A microphone on a drone hears other aircraft only if the airframe's shaking doesn't reach it. This part holds the foot of the microphone's stalk on top of a rotor pod, with no hard contact between stalk and pod.

- Datum: the pod lid's top face, z up, on the stalk's axis. The lid is 1.5 mm thick with a 13.4 mm hole, and has M3 threads at 12 mm on each side.
- Stalk: a tube of 5 mm outside and 3 mm bore. Its foot stands at z = −19 and is coned to a 4 mm tip. A foam ball of 92 mm sits on it at z = 180.
- A 2 mm cable leaves through the foot.
- The stalk must pull out by hand.
- Under the lid there are 42 mm of height. A controller's face lies 13 mm from the axis.
- Quantity: 240 a year. Outdoors, in dust and damp.

Soft rings give both isolation and grip. Two standard 5 × 2 mm O-rings sit in grooves 13 mm apart, so that they also resist the ball's tilting pull. The grooves squeeze the 2 mm cord to 1.64 mm. Between them the bore is 6 mm, which leaves 0.5 mm round the stalk.

A third, smaller ring lies on a 1.8 mm floor and carries the foot, 1.2 mm clear of it. A 3.4 mm hole in the floor passes the cable.

The body is 13 mm in diameter and reaches 22 mm below the lid's top face, with 6.5 mm between its side and the controller. That leaves about 2.4 mm of wall behind the grooves. A 2.5 mm flange with two ears takes the screws.

Inner grooves would each need a boring cut in a machined part. Printed in PA12 powder they come with the shape, and 240 a year doesn't call for a mould.

The model, in FreeCAD:

```python
"""Probe housing. Two spaced soft rings hold the stalk clear of its wall, and a third clear of its floor."""

import math

import FreeCAD as App
import Part
from FreeCAD import Vector

CLEAR = {3: 3.4, 4: 4.5, 5: 5.5, 6.35: 6.6}
STALK_D, STALK_WALL = 5, 1
HOUSING_D, HOUSING_L, HOUSING_FLANGE, HOUSING_SCREWS, HOUSING_RINGS, RING_CORD = 13, 22, 2.5, 12, (-3, -16), 2
HOUSING_FLOOR = 1.8
DOWN = Vector(0, 0, -1)


def bore(part, at, way, d, depth):
    """A plain hole in the part that is being built."""
    return part.cut(Part.makeCylinder(d / 2, depth, at, way))


# Flange outline: a round middle with a rounded ear for each screw
r = HOUSING_D / 2 + 1.5
w = 9 / 2
y = math.sqrt(r**2 - w**2)
s = HOUSING_SCREWS
outline = Part.Wire([
    Part.Arc(Vector(w, -y, 0), Vector(r, 0, 0), Vector(w, y, 0)).toShape(),
    Part.LineSegment(Vector(w, y, 0), Vector(w, s, 0)).toShape(),
    Part.Arc(Vector(w, s, 0), Vector(0, s + w, 0), Vector(-w, s, 0)).toShape(),
    Part.LineSegment(Vector(-w, s, 0), Vector(-w, y, 0)).toShape(),
    Part.Arc(Vector(-w, y, 0), Vector(-r, 0, 0), Vector(-w, -y, 0)).toShape(),
    Part.LineSegment(Vector(-w, -y, 0), Vector(-w, -s, 0)).toShape(),
    Part.Arc(Vector(-w, -s, 0), Vector(0, -s - w, 0), Vector(w, -s, 0)).toShape(),
    Part.LineSegment(Vector(w, -s, 0), Vector(w, -y, 0)).toShape(),
])
housing = Part.Face(outline).extrude(Vector(0, 0, HOUSING_FLANGE))
housing = housing.fuse(Part.makeCylinder(HOUSING_D / 2, HOUSING_L, Vector(0, 0, 0), DOWN)).removeSplitter()

housing = bore(housing, Vector(0, 0, HOUSING_FLANGE), DOWN, STALK_D + 1, HOUSING_FLANGE + HOUSING_L - HOUSING_FLOOR)
housing = bore(housing, Vector(0, 0, 0), DOWN, 2 * (STALK_D / 2 - STALK_WALL + 0.2), HOUSING_L + 1)
for z in HOUSING_RINGS:
    height = RING_CORD + 0.6
    housing = bore(housing, Vector(0, 0, z + height / 2), DOWN, STALK_D + 2 * 0.82 * RING_CORD, height)
for y in (HOUSING_SCREWS, -HOUSING_SCREWS):
    housing = bore(housing, Vector(0, y, HOUSING_FLANGE + 1), DOWN, CLEAR[3], HOUSING_FLANGE + 2)

result = housing.removeSplitter()
Part.show(result)
```
